Please design the wall that closes the front of a mobile robot's welded chassis. Heights are from the floor, x from the centreline.

It joins side walls at x ±287 and a battery well 140 wide, whose underside is at 32. Keep 25 clear of the floor. A caster pad 8 thick lies under it on each side, from x 165 outward, top at 103. An 8 mm gusset at x ±252 must pass through, up to height 123; a floor lip can send 2 kN into it. Corner plates rest on top at 239.

A laser scanner stands 72 ahead on the centreline. It scans at height 148 and needs a view back along both flanks, from x 78 to 267.

Leads pass in 25 mm grommets at (±85, 212), (±16, 66) and (±16, 116). The deck, underside at 247, needs one M4 fixing on the centreline, 31 behind the wall's rear face. We build 60 a year.

This is a flat wall with many openings and one fixing that stands at right angles to it. Laser-cut 3 mm S235 gives all of that in one piece, with a single bend, and it welds to the chassis.

The outline follows its neighbours. The middle drops to 28 mm above the floor, 4 mm below the well, which leaves an edge to weld against. Outside x 158 the wall is cut up to 103 mm, so that it stands on the caster pads. Its top is at 239 mm, under the corner plates.

Two windows, 189 x 20 mm, are centred on the scan plane. Each gusset has a notch 8.4 mm wide that ends at 123.2 mm. This leaves a web of 14.8 mm below the window, so the wall stays in one piece around the gusset that takes the lip's blow.

A tab 50 mm wide bends back at the top to meet the deck at 247 mm. Its 5.4 mm hole takes a pressed-in M4 nut.

The part in CadQuery (millimetres):

```python
"""Front bulkhead."""

import cadquery as cq

SIDES = (-1, 1)  # left and right
CLINCH = {4: (5.4, 7.9, 2), 5: (6.4, 8.7, 2), 6: (8.7, 11, 4)}  # self-clinching nuts: hole, body, height
WALL = 3
DECK_Z = 250
LEDGE_Z = 128
LID_SCREWS = [(0, s * 216) for s in SIDES] + [(a * 231, b * 121) for a in SIDES for b in SIDES]
SHEET = 3
PLATE = 8
BOX_X, BOX_Y = 287, 247  # inside of the side frames and bulkheads
FLOOR_Z, WELL_X = 35, 67
PAD_Z = DECK_Z - WALL
FRAME_TOP = PAD_Z - PLATE
NOSE_FLOOR = 98
SCAN_Z = NOSE_FLOOR + 50
SCAN_H = 20
SCAN_X = (78, 267)
GROMMET_HOLE = 25
LEAD_X, LEAD_Z, UPPER_HOLE_Z = 16, (66, NOSE_FLOOR + 18), 212  # holes for the leads of lamps and pocket, of the scanner, and of the upper shell
FRONT_HOLES = [(s * 85, UPPER_HOLE_Z) for s in SIDES] + [(s * LEAD_X, z) for s in SIDES for z in LEAD_Z]
GUSSET_NOSE = LEDGE_Z - WALL - 2
CASTER_X = 252
CASTER_H = 95
ARM_X = 165


def both_sides(half):
    """The corners of a right half, followed by those of the left."""
    return half + [(-x, z) for x, z in reversed(half)]


def scan_windows(span):
    """Two windows in the scan plane, from span[0] to span[1] on each side of the middle."""
    return (
        cq.Workplane("XZ")
        .pushPoints([(s * sum(span) / 2, SCAN_Z) for s in SIDES])
        .rect(span[1] - span[0], SCAN_H)
        .extrude(SHEET)
        .edges("|Y")
        .fillet(4)
    )


arch_z = CASTER_H + PLATE
low, arch_x, tab = FLOOR_Z - SHEET - 4, ARM_X - 7, 25

plate = (
    cq.Workplane("XZ")
    .polyline(both_sides([(WELL_X + 20, low), (arch_x, 70), (arch_x, arch_z), (BOX_X, arch_z), (BOX_X, FRAME_TOP)]))
    .close()
    .extrude(SHEET)
    .edges("|Y")
    .filter(lambda e: e.Center().z < CASTER_H)
    .fillet(10)
)
plate = plate.cut(scan_windows(SCAN_X))
plate = plate.cut(cq.Workplane("XZ").pushPoints(FRONT_HOLES).circle(GROMMET_HOLE / 2).extrude(SHEET))

# the casters' gussets pass here
plate = plate.cut(
    cq.Workplane("XZ")
    .pushPoints([(s * CASTER_X, arch_z) for s in SIDES])
    .rect(PLATE + 0.4, 2 * (GUSSET_NOSE - arch_z) + 0.4)
    .extrude(SHEET)
)

# bent tab under the lid, with the hole for its nut
flange = (
    cq.Workplane("YZ")
    .moveTo(0, FRAME_TOP)
    .lineTo(0, PAD_Z - 2 * SHEET)
    .tangentArcPoint((SHEET, PAD_Z - SHEET), relative=False)
    .lineTo(42, PAD_Z - SHEET)
    .lineTo(42, PAD_Z)
    .lineTo(SHEET, PAD_Z)
    .tangentArcPoint((-SHEET, PAD_Z - 2 * SHEET), relative=False)
    .lineTo(-SHEET, FRAME_TOP)
    .close()
    .extrude(tab, both=True)
)
nut_hole = (
    cq.Workplane("XY", origin=(0, BOX_Y - LID_SCREWS[1][1], PAD_Z))
    .circle(CLINCH[4][0] / 2)
    .extrude(-SHEET)
)

result = plate.union(flange).cut(nut_hole)
```
